In a robot's wrist drive, a small motor turns this shaft through a pair of mitre gears, and the shaft turns a toothed belt. Positions are along the shaft; the motor's axis crosses it at 21 mm.

- Tail bearing 8 × 24 × 8 at 0.5 to 8.5, its outer ring tight in the housing.
- Mitre gear, bore 8, from 29.2 to 42. Its distance from the crossing must be set without shims.
- Bearing 8 × 16 × 5 at 42 to 47, its outer ring sliding in the housing up to a shoulder at 47.
- Belt pulley, bore 8, against that bearing; belt middle at 55, hub end at 59.6.
- Gear and pulley each take a 2 × 2 × 8 key, both on the same side.
- The motor's shaft ends 8 mm from this shaft's axis.
- Peak torque 0.54 N m; up to 5,400 rpm.
- Greased at the gears, dry at the belt.
- Two per robot, 300 a year.

The bearings and gears settle the 8 mm diameter, and it is ample. At a keyway the solid core is still 6.8 mm, so 0.54 N m gives 16 × 540/(π × 6.8³) = 9 MPa of shear. C45 bar is strong enough as delivered.

The main feature is a 10 mm collar from 8.5 to 29.2. One end stops the tail bearing, which is pressed in after the shaft, and the other holds the gear against the bearing behind it. That bearing rests on the housing's shoulder, which sets the gear's distance, so nobody has to measure at assembly. The collar passes the motor's shaft end with 3 mm to spare.

Each bearing should be tight on one ring only. The tail journal is therefore 7.99 mm and slides, while the seat of the gear and the other bearing is 8.006 mm. Beyond it the shaft drops to 7.99 again, so gear and bearing pass easily and the pulley slips on. The long end is turned on a tailstock and the tail in a collet; two keyways, 1.2 mm deep, follow.

The model, in build123d:

```python
"""Lay shaft."""

import math
from dataclasses import dataclass
from build123d import *

STOCK = 3  # sets only a Flat's default height, which this shaft doesn't use
JOURNAL = 8.006
SLIP_JOURNAL = 7.99
MITRE_FRONT = 8.2
MITRE_BACK = 21
MITRE_SCREW = 16
KEY, KEY_LENGTH, KEY_PROUD = 2, 8, 0.4  # DIN 6885; a key stands this share of its width out of the shaft
MOTOR_SIDE = 21
BELT_SIDE = 55
TAIL_BEARING, LAY_BEARING = 0.5, MOTOR_SIDE + MITRE_BACK  # where each bearing starts along the shaft
PITCH = {3: 0.5, 4: 0.7, 5: 0.8, 6: 1, 8: 1.25, 10: 1.5, 12: 1.75, 16: 1.5}
CUT = Mode.SUBTRACT


def spot(axis, level, at=(0, 0)):
    u, v = at[:2]
    return Vector(*{"x": (level, u, v), "y": (u, level, v), "z": (u, v, level)}[axis])


def plane(axis, level, way=1, at=(0, 0)):
    """The work plane across an axis; way is the side that it looks to."""
    return Plane(spot(axis, level, at), x_dir=spot(axis, 0, (1, 0)), z_dir=spot(axis, way))


def seat(axis, level, way=1, at=(0, 0), turn=0):
    return plane(axis, level, way, at).location * Rot(0, 0, turn)


def rect(u0, u1, v0, v1, r=0):
    return [(u0, v0, r), (u1, v0, r), (u1, v1, r), (u0, v1, r)]


def square(wide, high=None, r=0, at=(0, 0)):
    high = high or wide
    return rect(at[0] - wide / 2, at[0] + wide / 2, at[1] - high / 2, at[1] + high / 2, r)


def outline(corners, axis="z", level=0):
    """The face inside corners (u, v) or (u, v, radius)."""
    points, bends = [spot(axis, level, c) for c in corners], []
    for k, here in enumerate(points):
        r = corners[k][2] if len(corners[k]) > 2 else 0
        back, on = (points[k - 1] - here).normalized(), (points[(k + 1) % len(points)] - here).normalized()
        half = math.radians(back.get_angle(on)) / 2
        bends.append((here + back * (r / math.tan(half)), here + (back + on).normalized() * (r / math.sin(half) - r), here + on * (r / math.tan(half))) if r else (here,))
    edges = []
    for last, bend in zip(bends[-1:] + bends, bends):
        if (bend[0] - last[-1]).length > 1e-6:
            edges.append(Edge.make_line(last[-1], bend[0]))
        if len(bend) > 1:
            edges.append(Edge.make_three_point_arc(*bend))
    return Face(Wire(edges))


def sense(corners):
    """1 if the corners run counter-clockwise, else -1."""
    return 1 if sum(a[0] * b[1] - a[1] * b[0] for a, b in zip(corners, corners[1:] + corners[:1])) > 0 else -1


def slab(axis, start, end, corners, draft=0, edge=0):
    """An outline extruded from start to end. Its walls lean in by draft and its far edge is rounded."""
    home = plane(axis, start, math.copysign(1, end - start))
    flip = home.y_dir.dot(spot(axis, 0, (0, 1)))
    corners = [(c[0], flip * c[1], *c[2:]) for c in corners]
    with BuildPart() as part:
        extrude(outline(corners[::sense(corners)]), abs(end - start), taper=draft)
        if edge:
            fillet(part.faces().sort_by(Axis.Z)[-1].edges(), edge)
    return home.location * part.solid()


def turned(axis, profile, at=(0, 0)):
    """Corners (radius, level) or (radius, level, fillet), revolved."""
    with BuildPart() as part:
        revolve(outline(profile, "y"), Axis.Z)
    return seat(axis, 0, 1, at) * part.solid()


@dataclass
class Flat:
    """A machined face at a level, looking to way; all within corners, up to high above it, is cut away."""
    axis: str
    level: float
    way: int
    corners: list
    high: float = 2 * STOCK

    def cut(self):
        return slab(self.axis, self.level, self.level + self.way * self.high, self.corners)


@dataclass
class Holes:
    """Through, blind, sunk, reamed or tapped holes from a face at a level. A tapped hole is drilled two pitches past its depth."""
    axis: str
    level: float
    way: int
    points: list
    d: float
    depth: float
    kind: str = "through"
    frame: Location = None
    fine: float = 0
    countersink: float = 0

    def __post_init__(self):
        self.pitch = self.fine or PITCH.get(self.d)
        self.places = [(Location() if self.frame is None else self.frame) * seat(self.axis, self.level, self.way, p) for p in self.points]

    def cut(self):
        mouth = [(self.countersink / 2, 0), (self.d / 2, (self.d - self.countersink) / 2)] if self.countersink else [(self.d / 2, 0)]
        profile = [(0, 0), *mouth, (self.d / 2, -self.depth)]
        if self.kind == "tapped":
            core = (self.d - self.pitch) / 2
            profile += [(core, -self.depth), (core, -self.depth - 2 * self.pitch)]
        hole = turned("z", profile + [(0, profile[-1][1])])
        return [place * hole for place in self.places]


def keyway(shaft, level):
    """The seat of a key on the +x side of a shaft along z."""
    return Flat("x", shaft / 2 - KEY * (1 - KEY_PROUD), 1, square(KEY, KEY_LENGTH, KEY / 2, (0, level)), KEY)


def machine(*sides):
    """Cuts the features of each side out of the piece that is being built."""
    for features in sides:
        for feature in features:
            if not isinstance(feature, Holes):
                add(feature.cut(), mode=CUT)
    add([hole for features in sides for feature in features if isinstance(feature, Holes) for hole in feature.cut()], mode=CUT)


LAY_SHAFT_OUTSIDE = [(3.5, TAIL_BEARING), (SLIP_JOURNAL / 2, TAIL_BEARING + 0.5), (SLIP_JOURNAL / 2, TAIL_BEARING + 8), (5, TAIL_BEARING + 8), (5, MOTOR_SIDE + MITRE_FRONT),  # the collar holds the gear against its bearing
                     (JOURNAL / 2, MOTOR_SIDE + MITRE_FRONT), (JOURNAL / 2, LAY_BEARING + 5), (SLIP_JOURNAL / 2, LAY_BEARING + 5.5), (SLIP_JOURNAL / 2, BELT_SIDE + 4.5), (3.5, BELT_SIDE + 5)]
LAY_SHAFT_KEYWAYS = [keyway(8, z) for z in (MOTOR_SIDE + MITRE_SCREW, BELT_SIDE - 1)]

with BuildPart() as shaft:
    revolve(outline([(0, LAY_SHAFT_OUTSIDE[0][1]), *LAY_SHAFT_OUTSIDE, (0, LAY_SHAFT_OUTSIDE[-1][1])], "y"), Axis.Z)
    machine(LAY_SHAFT_KEYWAYS)

result = shaft.part
```
